- Protects the painted side of a ceiling-hung stand's leg from trolleys and beds that brush against it.
- One on each side of the leg; the same part should fit both.
- Positions (y, z) in mm from the stand's turning centre, on the leg's flat side face. The centre is 1065 mm over the floor.
- The leg's rear edge runs from (1165, 1455) through a gentle bend at (1290, 995) to (1620, 285), and from there straight down to the foot at z = -205, where the front edge is at y = 1365. The flat ends 35 mm before the edge, which is rounded.
- Screw heads, 10 mm across, sit at (1030, 1340), (1150, 940), (1330, 620), (1530, 180) and (1530, -110), and a push button, 28 mm across, at (1520, 50). On one of the two sides a hose elbow's flange, 96 mm wide and 136 mm high, has its middle at (1440, 400). All must stay free.
- It may stand out 5 mm at most.
- Load: glancing knocks. Wiped with disinfectant.
- 800 a year.

Glancing knocks call for something soft that stands just proud of the paint. I take 3 mm rubber sheet in a band 34 mm wide.

Trolleys and beds brush the leg between its foot, at 860 mm over the floor, and some 1300 mm. So the band is a straight strip 400 mm long, from z = -165 to z = 235, which is 900 to 1300 mm over the floor. A band along the rear edge higher up, from 1565 to 2450 mm, would meet little but a drip pole.

Its middle is at y = 1473. There it lies on the flat, 16 mm from the push button, 35 mm from the nearest screw heads and 97 mm under the elbow's flange. Below it, 5 mm of the flat and the rounded edge stay bare.

It is the same on both faces, so one part serves both sides of the leg. The flat back is bonded to the cover over its whole length, which leaves no holes to clean. A mould wouldn't pay for 800 flat strips; the laser cuts them from sheet.

CAD program (FreeCAD, mm):

```python
"""Leg bumper."""

import FreeCAD as App
import Part
from FreeCAD import Vector

THIN_WALL = 3

bumper = Part.makeBox(THIN_WALL, 34, 400, Vector(0, 1473 - 34 / 2, -165))  # 900 to 1300 over the floor, where trolleys and beds brush the leg

result = bumper
Part.show(result)
```
